The display board of a robotic mower hangs under its console cover. This piece closes the space from below against hosed water (IPX5). 20,000 a year.

Heights are from the feet of the cover's seven screw bosses; u runs forward from the middle of the seal's rear edge.
- The cover's sealing rib, 2.2 mm wide, ends at +2. Its centre line is a rectangle from u 0 to 122.6, y ±39.5. The seal line follows it, but in front runs on in a tongue to u 158, y ±15. There the foam meets no rib but the flat floor of the stop button's well, also at +2.
- A foam strip 5 mm wide and 3 mm thick lies between the cover and this piece, and should be squeezed by about a third.
- Bosses for 2.9 mm screws: u 7, 61 and 109, each at y ±45.5; and u 172, y 0.
- The board's underside is at -1.4 and its screw heads reach -3.8. The board stays 3 mm inside the seal line.
- The chassis lid lies at -7.

There are only 7 mm between boss feet and lid, and the board's screw heads take 3.8 of them. So this is a shallow ABS moulding with a 1.8 mm wall: 4.2 mm deep inside, which clears the heads by 0.4, and 6 mm deep outside, which leaves 1 mm to the lid. It sits inside the body, out of the sun, so ABS will do.

A flat flange follows the seal line and carries the foam. Ears on the same plane reach out to the seven bosses and stop on them. That leaves 2 mm for the 3 mm foam, so the squeeze is a third however hard the screws are driven.

All seven screws stand outside the seal, so their holes need no sealing. The trough's wall runs along the flange's inner edge and stiffens it between screws. Everything draws straight out of a two-part mould.

The model, in CadQuery:

```python
"""Console tray. Shuts the display board in from below. Its ears stop on the bosses, which sets the gasket's squeeze. Drawn in the mower's place: x is u + 94, and z is the brief's height + 243."""

import cadquery as cq

DRAFT = 1.5
SMALL_CLEAR = 3.4
WELL_Z = 245
CONSOLE_SEAL = [(252, 15, 5), (216.6, 15, 4), (216.6, 39.5, 6), (94, 39.5, 6)]  # the middle of the seal; its tongue runs under the button
SEAL_W = 5
TRAY_TOP = WELL_Z - 2
TRAY_FOOT = 237
TRAY_WALL = 1.8
TRAY_SCREWS = [(101, 45.5), (155, 45.5), (203, 45.5)]
TRAY_NOSE_SCREW = (266, 0)


def both(spots):
    """Each spot on the left, and its twin on the right."""
    return [(x, side * y) for x, y in spots for side in (1, -1)]


def whole(half):
    """A symmetric outline from its left half."""
    return [*half, *[(x, -y, r) for x, y, r in half[::-1]]]


def top():
    return cq.Workplane("XY", origin=(0, 0, TRAY_TOP))


def seal(grow):
    """The seal's middle line at the tray's top, with rounded corners, grown by one amount."""
    corners = whole(CONSOLE_SEAL)
    points = [cq.Vector(x, y) for x, y, _ in corners]
    x, y, radius = corners[-1]
    path = top().moveTo(x, y + radius)
    for k, (_, _, radius) in enumerate(corners):
        here = points[k]
        start = here + (points[k - 1] - here).normalized() * radius
        end = here + (points[(k + 1) % len(points)] - here).normalized() * radius
        path = path.lineTo(start.x, start.y).tangentArcPoint((end.x, end.y), relative=False)
    return path.close().offset2D(grow)


def tray_room(grow=0):
    depth = TRAY_TOP - (TRAY_FOOT + TRAY_WALL - grow)
    return seal(grow - SEAL_W / 2).extrude(-depth, taper=DRAFT)


def ear(length, width, x):
    return top().center(x, 0).rect(length, width).extrude(-TRAY_WALL).edges("|Z").fillet(3.5)


nose, _ = TRAY_NOSE_SCREW
tray = tray_room(TRAY_WALL).union(seal(SEAL_W / 2 + 0.4).extrude(-TRAY_WALL))
for x, y in TRAY_SCREWS:
    tray = tray.union(ear(11, 2 * y + 8, x))
tray = tray.union(ear(22, 14, nose - 7))

screws = top().pushPoints([*both(TRAY_SCREWS), TRAY_NOSE_SCREW]).circle(SMALL_CLEAR / 2).extrude(-TRAY_WALL)
result = tray.cut(tray_room()).cut(screws)
```
